This is the middle board of an electric guitar's body, glued between two side boards and under a carved top. Datum: centreline, tail end, back face; x to the neck, z to the face.

- Side boards meet it at y ±52 mm.
- Seven string ferrules at x 119, 10.8 apart: 8.02 diameter, 9 long, rim 10.2 on the back. Each is pulled toward the face with 76 N; strings up to 1.5 mm pass on.
- Neck heel on its face from x 295. Four 4 × 40 screws at (307, ±19), (351, −10), (352, 16), heads 1.2 inside the back, at least 13 mm in the heel. Their cup washers, 16 × 4 mm, lie flush and press with up to 350 N.
- Pickup screws, 2.9 mm, at (180, ±45) and (268, ±45), down to z 19.5.
- Bridge screws, 3 mm, at (106.5, ±44.5) and (107, 0), down to z 26.5.
- Strap screw, 4 mm, 25 deep in the tail at z 15; 100 N sideways.
- Mass: at most 0.6 kg.
- 2,000 a year.

The mass limit picks the wood. The board holds about 0.97 litres, so spruce weighs about 0.45 kg where maple would weigh about 0.7. Grain runs along the strings.

At 27 mm thick, it leaves 14 mm of each neck screw in the heel. The cups sit in 16.2 mm seats, 4 mm deep, and bear on 170 mm² each: 350 / 170 = 2.1 MPa, against about 4 for spruce across the grain. The board runs on under the neck to x 374, about 14 mm past the front cups.

Ferrule seats are 8.0 mm for a light press, 9 mm deep, with 3 mm string holes beyond. The rim alone offers 31 mm², or 2.4 MPa at 76 N.

The board is glued up as a plain blank and routed and drilled with the rest of the body, so holes through several layers line up. The strap screw enters end grain, so its 2.5 mm pilot is kept tight; that hold needs a test. The outer back edge is rounded to 4 mm.

The part in CadQuery (millimetres):

```python
"""Centre core."""

import cadquery as cq

NUT_X = 782
GAUGES = [1.5, 1.17, 0.91, 0.66, 0.43, 0.33, 0.25]
STRINGS = range(len(GAUGES))
BRIDGE_PITCH = 10.8
BRIDGE_Y = [(3 - i) * BRIDGE_PITCH for i in STRINGS]
THICK, CORE, BACK_R = 44, 27, 4
CENTRE_BOARD = 52  # half width of the core's middle board
HORN_TIP, HORN_FLAT = cq.Location((447.5, 105, 0), (0, 0, -22)), 5  # flat end of the body's bass horn, outside this board, and half its length
BASS_SIDE = [(436, 120), (410, 131), (387, 133), (360, 130.5), (322, 121), (289, 111.5), (261, 107.5), (228, 115.5), (170, 139), (133, 151.5),
             (98, 155.5), (71, 152), (39, 135), (13.5, 103), (3, 66)]
TREBLE_SIDE = [(2.5, -70), (14.5, -113), (39, -140), (69, -152), (98, -155.5), (133, -149.5), (180, -132.5), (220, -113), (245, -107.5), (272, -113),
               (311, -128.5), (344, -134), (370, -130), (388, -115.5)]
TREBLE_CUTAWAY = [(359, -114.5), (328, -105), (306, -85.5), (297.5, -63), (303, -46), (319, -34)]
HEEL_TONGUE = [(345, -29), (366, -18), (374, 3), (370, 22)]  # under the neck
BASS_CUTAWAY = [(360, 33), (347.5, 44), (342.5, 60), (348.5, 73), (360.5, 83.5), (383, 94.5), (407, 99.5)]
NECK_SCREWS = [(307, -19), (307, 19), (351, -10), (352, 16)]
CUP_D = 16
CUP_H = 4
STRING_X, STRING_HOLE = 119, 3
FERRULE_L = 9
FERRULE_SEAT = 8
BRIDGE_SCREWS = [(106.5, 44.5), (106.5, -44.5), (107, 0)]
PICKUPS = [(180, 30.5), (268, 29)]  # x, and the floor of its pocket
EAR_Y = 45
BUTTON_Z = 15
STRAP_PILOT = (2.5, 27)


def spot(place, x, y):
    return (place * cq.Location((x, y, 0))).toTuple()[0][:2]


EAR_SCREWS = [(x, s * EAR_Y) for x, _ in PICKUPS for s in (1, -1)]
STRING_HOLES = [(STRING_X, y) for y in BRIDGE_Y]
FACE_HOLES = [("bridge screw pilots", BRIDGE_SCREWS, 2.1, 25, THICK),
              ("pickup screw pilots", EAR_SCREWS, 2.1, 17, THICK)]
BACK_HOLES = [("ferrule seats", STRING_HOLES, FERRULE_SEAT, 0, FERRULE_L),
              ("string holes", STRING_HOLES, STRING_HOLE, 0, CORE),
              ("cup seats", NECK_SCREWS, CUP_D + 0.2, 0, CUP_H),
              ("neck screw holes", NECK_SCREWS, 4.5, 0, CORE)]

seat = [spot(HORN_TIP, 0, -HORN_FLAT), spot(HORN_TIP, 0, HORN_FLAT)]

piece = (
    cq.Workplane("XY")
    .moveTo(*seat[0])
    .lineTo(*seat[1])
    .spline([*BASS_SIDE, (0, 0), *TREBLE_SIDE], includeCurrent=True)
    .spline([*TREBLE_CUTAWAY, *HEEL_TONGUE, *BASS_CUTAWAY, seat[0]], includeCurrent=True)
    .close()
    .extrude(CORE)
    .edges("<Z")
    .fillet(BACK_R)
)

board = cq.Workplane("XY", origin=(NUT_X / 2, 0, 0)).box(2 * NUT_X, 2 * CENTRE_BOARD, 4 * THICK)
piece = piece.intersect(board)

for _, places, d, low, high in FACE_HOLES + BACK_HOLES:
    piece = piece.cut(
        cq.Workplane("XY", origin=(0, 0, low)).pushPoints(places).circle(d / 2).extrude(high - low)
    )

strap_pilot = (
    cq.Workplane("YZ", origin=(0, 0, BUTTON_Z))
    .circle(STRAP_PILOT[0] / 2)
    .extrude(STRAP_PILOT[1], both=True)
)

result = piece.cut(strap_pilot)
```
